Body of an air-driven slide, 314 mm long; 200 a year. Datum: middle of the mounting face, y across, z up.

- Piston: 20 mm bore at z 32; 8 bar, with 16 bar peaks near the ends.
- A 3 mm wide neck joins piston and table through the top, all along.
- Bands over that opening: 6 mm wide inside the bore; 10 × 0.15 mm outside, flush at z 46, held by two 1.5 mm square magnet strips.
- Two 10 mm shafts at y ±30, z 45, supported throughout; five M4 × 30 screws each from below, 65 mm apart.
- Bearing blocks run round the shafts at y 15.5 to 44.5, down to z 34.5, with an 11 mm opening below.
- End caps: four M4 each at (±13.2, 29.5) and (±24, 5); air passage at (−18.5, 12).
- Frame nuts: size 6 slots at y ±11.
- Switch T-slot, 5.2 mm open, back flank, z 26.

One constant section has to hold bore, shaft supports, air passage and three T-slots over 314 mm, so I extrude it in 6063-T6. It is extruded with the top slot shut. The slot is then milled 3.6 mm wide, leaving 0.3 mm each side of the neck. Cutting it lets the section move, so the bore is broached afterwards, then hard anodised and polished for the seals.

With the top open, the wall beside the bore works as a cantilever. It is weakest 15° above the bore's axis, where it is 4.3 mm thick. At 16 bar it sees 1.6 × 10 × 12.15 × (1 − sin 15°) / (4.3² / 6) ≈ 47 MPa.

The shafts lie in milled seats on ribs about 5 mm wide at the top. The troughs beside them have their floor at z 32.5, 2 mm under the blocks. Two closed voids save weight. The slot's inner edges are broken by 0.2 mm, so that no burr lifts the inner band.

The model, in CadQuery:

```python
"""Barrel."""

import math
import cadquery as cq

BORE = 20
DRILL_TIP = math.tan(math.radians(20))  # point of a 140 degree drill, per mm of radius
LEAD, DEBURR = 0.3, 0.1  # lead-in at the mouth of a hole; the least that a mouth is broken
M4_SINK = 7.5
BARREL_L, WIDTH = 314, 76
DECK_Z, DECK_W = 46, 28
AXIS_Z = 32
SLOT_W, SLOT_BREAK = 3.6, 0.2  # its edges in the bore are broken, so that no burr lifts the band
FLOOR_Z = 32.5  # of the two troughs that the blocks run in
WAIST_Z, WAIST_IN = 15, 0.7  # the flank steps in above the foot
RIB_W = 5.2  # under a shaft; a bush may turn 7 degrees before it touches
TSLOT_Y, TSLOT_OPEN, TSLOT_W, TSLOT_LIP, TSLOT_WALL, TSLOT_DEEP = 11, 6.2, 12, 1.8, 3.4, 6.1  # slot 6 of 20 mm profiles, for drop-in hammer nuts
SENSOR_Z, SENSOR_OPEN, SENSOR_W, SENSOR_LIP, SENSOR_DEEP = 26, 5.2, 6.5, 1.2, 4.4  # in the back flank: the T-slot of drop-in cylinder switches
VOID_Y, VOID_Z = (17, 26), (16.5, 29)
DUCT_Y, DUCT_Z, DUCT_D = 18.5, 12, 4  # passages along the barrel; the one at -y carries air
CAP_SCREWS = [(s * y, z) for y, z in ((13.2, 29.5), (24, 5)) for s in (-1, 1)]  # all four go into the barrel
CAP_TAP = [(4, 13), (3.3, 15)]  # diameter and depth of the thread and of its drill
BORE_LEAD = 0.6  # lets the seals in
STRIP_SIZE, STRIP_Y, STRIP_PLAY = 1.5, 4.05, 0.1  # magnet strips beside the slot
SHAFT_D, SHAFT_Y, SHAFT_Z = 10, 30, 45
SHAFT_SCREW_X = [65 * k for k in range(-2, 3)]  # from below
SHAFT_SCREW_CLEAR, SHAFT_SCREW_Z = 4.3, 15  # their heads lie below the switch slot
OUTER_W = 10
OUTER_T = 0.15
OUTER_Z = DECK_Z - OUTER_T  # undersides
BAND_PLAY = 0.1  # on each side of the outer band in its seat


def hole(*steps, lead=0.0, point=False):
    """The cutter of a hole down from the origin, in steps of (diameter, depth), with a lead-in and a drill's point if asked for."""
    r = steps[0][0] / 2
    profile, level = [(0, 0), (r + lead, 0)], -lead
    for d, depth in steps:
        profile += [(d / 2, level)] * bool(level) + [(d / 2, -depth)]
        level = -depth
    profile.append((0, level - point * steps[-1][0] / 2 * DRILL_TIP))
    return cq.Workplane("XZ").polyline(profile).close().revolve(360, (0, 0, 0), (0, 1, 0))


def both_sides(half):
    """The whole of an outline that is symmetric about its second axis."""
    return half + [(-p[0], *p[1:]) for p in reversed(half)]


def rounded(corners):
    """A face through corners (a, b) or (a, b, radius)."""
    face = cq.Sketch().polygon([c[:2] for c in corners + corners[:1]])
    for r in sorted({c[2] for c in corners if len(c) == 3}):
        points = [c[:2] for c in corners if c[2:] == (r,)]
        face = (
            face.reset()
            .vertices()
            .filter(lambda v: any(math.dist(p, (v.X, v.Y)) < 1e-6 for p in points))
            .fillet(r)
        )
    return face.reset()


def outline():
    """The outside of the barrel's section."""
    deck = DECK_W / 2
    slot = [(TSLOT_OPEN / 2, 0, 0.4), (TSLOT_OPEN / 2, TSLOT_LIP, 0.4), (TSLOT_W / 2, TSLOT_LIP, 0.4), (TSLOT_W / 2, TSLOT_WALL, 1),
            (TSLOT_W / 2 + TSLOT_WALL - TSLOT_DEEP, TSLOT_DEEP, 1)]
    rib = [(5, 32, 2), (3.4, 37, 6), (RIB_W / 2, SHAFT_Z - 3.5)]
    half = [*[(TSLOT_Y - y, z, r) for y, z, r in slot], *[(TSLOT_Y + y, z, r) for y, z, r in reversed(slot)],
            (WIDTH / 2, 0, 0.8), (WIDTH / 2, WAIST_Z), (flank, WAIST_Z + WAIST_IN / 2), (flank, 31.2, 1.4),
            *[(SHAFT_Y + p[0], *p[1:]) for p in rib], *[(SHAFT_Y - p[0], *p[1:]) for p in rib[:0:-1]], (SHAFT_Y - rib[0][0], FLOOR_Z, 2),
            (deck + 1.3, FLOOR_Z, 2), (deck - 0.8, 37, 4), (deck - 0.8, 42.2, 0.6), (deck, 43, 0.6), (deck, DECK_Z, 1.2)]
    return rounded(both_sides(half))


def section():
    """The plane of the barrel's section, at its -x end."""
    return cq.Workplane("YZ", origin=(-BARREL_L / 2, 0, 0))


flank = WIDTH / 2 - WAIST_IN
# The height at which the slot's flanks end and their broken edges begin
slot_lip = AXIS_Z + math.sqrt(BORE ** 2 - SLOT_W ** 2) / 2 + SLOT_BREAK

barrel = section().placeSketch(outline()).extrude(BARREL_L)

# Bore, slot and the seat of the outer band
barrel = barrel.cut(section().center(0, AXIS_Z).circle(BORE / 2).extrude(BARREL_L))
barrel = barrel.cut(
    section()
    .polyline(both_sides([(SLOT_W / 2 + 1, slot_lip - 1), (SLOT_W / 2, slot_lip), (SLOT_W / 2, DECK_Z)]))
    .close()
    .extrude(BARREL_L)
)
barrel = barrel.cut(
    section().center(0, OUTER_Z + OUTER_T / 2).rect(OUTER_W + 2 * BAND_PLAY, OUTER_T).extrude(BARREL_L)
)

# Switch slot
barrel = barrel.cut(
    section().center(flank - SENSOR_DEEP / 4, SENSOR_Z).rect(SENSOR_DEEP / 2, SENSOR_OPEN).extrude(BARREL_L)
)
barrel = barrel.cut(
    section()
    .center(flank - (SENSOR_LIP + SENSOR_DEEP) / 2, SENSOR_Z)
    .rect(SENSOR_DEEP - SENSOR_LIP, SENSOR_W)
    .extrude(BARREL_L)
    .edges("|X")
    .fillet(0.4)
)

# Magnet strips, shaft seats, ducts and voids
for s in (-1, 1):
    strip = STRIP_SIZE + STRIP_PLAY
    barrel = barrel.cut(section().center(s * STRIP_Y, OUTER_Z - strip / 2).rect(strip, strip).extrude(BARREL_L))
    barrel = barrel.cut(section().center(s * SHAFT_Y, SHAFT_Z).circle(SHAFT_D / 2).extrude(BARREL_L))
    barrel = barrel.cut(section().center(s * DUCT_Y, DUCT_Z).circle(DUCT_D / 2).extrude(BARREL_L))
    barrel = barrel.cut(
        section()
        .center(s * sum(VOID_Y) / 2, sum(VOID_Z) / 2)
        .rect(VOID_Y[1] - VOID_Y[0], VOID_Z[1] - VOID_Z[0])
        .extrude(BARREL_L)
        .edges("|X")
        .fillet(1)
    )

# Shaft screws
shaft_hole = hole((M4_SINK, SHAFT_SCREW_Z), (SHAFT_SCREW_CLEAR, SHAFT_Z), lead=LEAD).rotate((0, 0, 0), (1, 0, 0), 180)
for x in SHAFT_SCREW_X:
    for s in (-1, 1):
        barrel = barrel.cut(shaft_hole.translate((x, s * SHAFT_Y, 0)))

# Cap screws and the lead-in of the bore, at both ends
cap_hole = hole(*CAP_TAP, lead=DEBURR, point=True).rotate((0, 0, 0), (0, 1, 0), 90)
bore_lead = cq.Workplane(
    obj=cq.Solid.makeCone(
        BORE / 2 + BORE_LEAD, BORE / 2 - 1, 1 + BORE_LEAD, cq.Vector(BARREL_L / 2, 0, AXIS_Z), cq.Vector(-1, 0, 0)
    )
)
for cutter in [bore_lead] + [cap_hole.translate((BARREL_L / 2, y, z)) for y, z in CAP_SCREWS]:
    barrel = barrel.cut(cutter).cut(cutter.mirror("YZ"))

result = barrel
```
